Two coil springs, one inside the other, work between a piston and a cap in a robot's balancer, and a part at each end must keep both centred, stop the slender inner one from bowing, and avoid steel rubbing on steel. Piston and cap each have a flat face with a central Ø80 spigot at least 20 mm long; the outer spring has a bore of 142 and rests on that face, the inner one is 134 outside and 106 inside and pushes with up to 5.5 kN, and the two faces close from 614 to 345 mm apart. A Ø45 rod passes through the middle; with two per balancer, the need is 400 a year.

A flanged sleeve centres both springs at once. The flange, Ø140 × 6, fills the outer spring's bore with 1 mm to spare all round, and the inner spring stands on it. The nose, Ø104, guides the inner spring from inside with the same gap.

The inner spring's load spreads over its ring of about 5,300 mm², which is roughly 1 MPa on a flange backed by steel. Acetal bears that easily, and slides on the wires without grease.

The length is 145 mm. Two guides then take up 290 of the 345 mm that remain at full stroke, so they support most of the compressed inner spring and stay 55 mm apart.

The bore is 79.92, a light press on the spigot that holds the guide during assembly. Some 10 K of warming frees it, as acetal expands more than steel, but the inner spring always presses the flange to its face with at least 2 kN, so no screw is needed. The nose's outer edge has a 5 mm chamfer that leads the coils on. Turning from acetal tube needs no mould, but the flange makes it wasteful: of at least 1.5 litres of tube, 0.55 stay in the guide and nearly two thirds become chips. That is accepted for 400 a year, as a nose wall of 12 mm would also be prone to voids if moulded.

CAD program (CadQuery, mm):

```python
"""Spring guide."""

import cadquery as cq

GUIDE_SPIGOT, GUIDE_FLANGE, GUIDE_LONG, SPRING_PLAY = 80, 6, 145, 2  # a guide at each end: its flange centres the outer spring, its nose the inner
OUTER_SPRING, INNER_SPRING = (180, 19), (134, 14)  # outer diameter, wire

GUIDE_RIM, GUIDE_NOSE = (outer - 2 * wire - SPRING_PLAY for outer, wire in (OUTER_SPRING, INNER_SPRING))


def make_spring_guide():
    flange = (
        cq.Workplane("XY")
        .circle(GUIDE_RIM / 2)
        .extrude(GUIDE_FLANGE)
        .faces("<Z").edges().chamfer(0.5)
        .faces(">Z").edges().chamfer(1)
    )
    nose = (
        cq.Workplane("XY")
        .circle(GUIDE_NOSE / 2)
        .extrude(GUIDE_LONG)
        .faces(">Z").edges().chamfer(5)
    )
    return (
        flange.union(nose)
        .faces(">Z").workplane()
        .hole(GUIDE_SPIGOT - 0.08)
        .edges(cq.selectors.RadiusNthSelector(0)).chamfer(1)
    )


result = make_spring_guide()
```
